Holds a welding wire spool in its case on the side of a robot's turning column.

- Column: an upright machined pad, about 75 mm across, with three M10 threads on a 44 mm circle, one straight below the centre.
- Spool case: its flat back is parallel to the pad. Its centre is 222 mm above and 68 mm behind the pad's centre. Three M8 threads on a 36 mm circle, one straight below.
- Weight with a full spool: 17.5 kg, centred 64 mm out from the case's back.
- With the robot's arm stretched out, the column's turning adds up to 5 m/s² square to the pad; with it folded, more.
- Spatter and dust; 1,200 a year.

Pad and case back are parallel and the case may stand off by any small amount, so a flat plate does the job without a bend. It is laser cut from 10 mm S235 and painted.

The outline wraps the two bolt circles: a 40 mm radius round the pad's screws and 45 mm round the case's, joined by straight tangents. The holes are 11 and 9 mm, plain clearance for M10 and M8.

Two loads bend the plate about its weak direction. The weight acts 64 + 5 mm from the plate's middle: 172 N × 0.069 = 12 Nm. The turning adds 17.5 × 5 × 0.222 = 19 Nm. The weakest line passes two of the M10 holes, where about 62 mm of width remains: 62 × 10² / 6 = 1,030 mm³. Together that is 30 MPa against a yield of 235 MPa, which leaves room for harder starts with the arm folded, knocks and spool changes.

CAD program (CadQuery, mm):

```python
"""Spool bracket. The origin is the centre of the column's pad, on its face; x runs forward, y down and z out from the column."""

import math
import cadquery as cq


def polar(r, angle):
    return r * math.cos(math.radians(angle)), r * math.sin(math.radians(angle))


def ring(circle, count, start=None):
    """Points on a bolt circle; they straddle the x axis unless a start angle is given."""
    return [polar(circle / 2, (180 / count if start is None else start) + k * 360 / count) for k in range(count)]


CLEAR = {3: 3.4, 4: 4.5, 5: 5.5, 6: 6.6, 8: 9, 10: 11, 12: 13.5, 16: 17.5}
SPOOL_PAD_SCREWS = ring(44, 3, 90)
SPOOL_AT = (-68, -222)
SPOOL_BRACKET_T = 10
SPOOL_SCREWS = ring(36, 3, 90)


def lever(r0, r1, at):
    """The outline round two circles, the first at the origin."""
    way = math.degrees(math.atan2(at[1], at[0]))
    side = math.degrees(math.acos((r0 - r1) / math.hypot(*at)))
    near = [polar(r0, way + a) for a in (side, 180, -side)]
    far = [(at[0] + x, at[1] + y) for x, y in (polar(r1, way + a) for a in (-side, 0, side))]
    return (
        cq.Workplane("XY")
        .moveTo(*near[0])
        .threePointArc(near[1], near[2])
        .lineTo(*far[0])
        .threePointArc(far[1], far[2])
        .close()
    )


result = (
    lever(40, 45, SPOOL_AT)
    .pushPoints(SPOOL_PAD_SCREWS)
    .circle(CLEAR[10] / 2)
    .pushPoints([(x + SPOOL_AT[0], y + SPOOL_AT[1]) for x, y in SPOOL_SCREWS])
    .circle(CLEAR[8] / 2)
    .extrude(SPOOL_BRACKET_T)
)
```
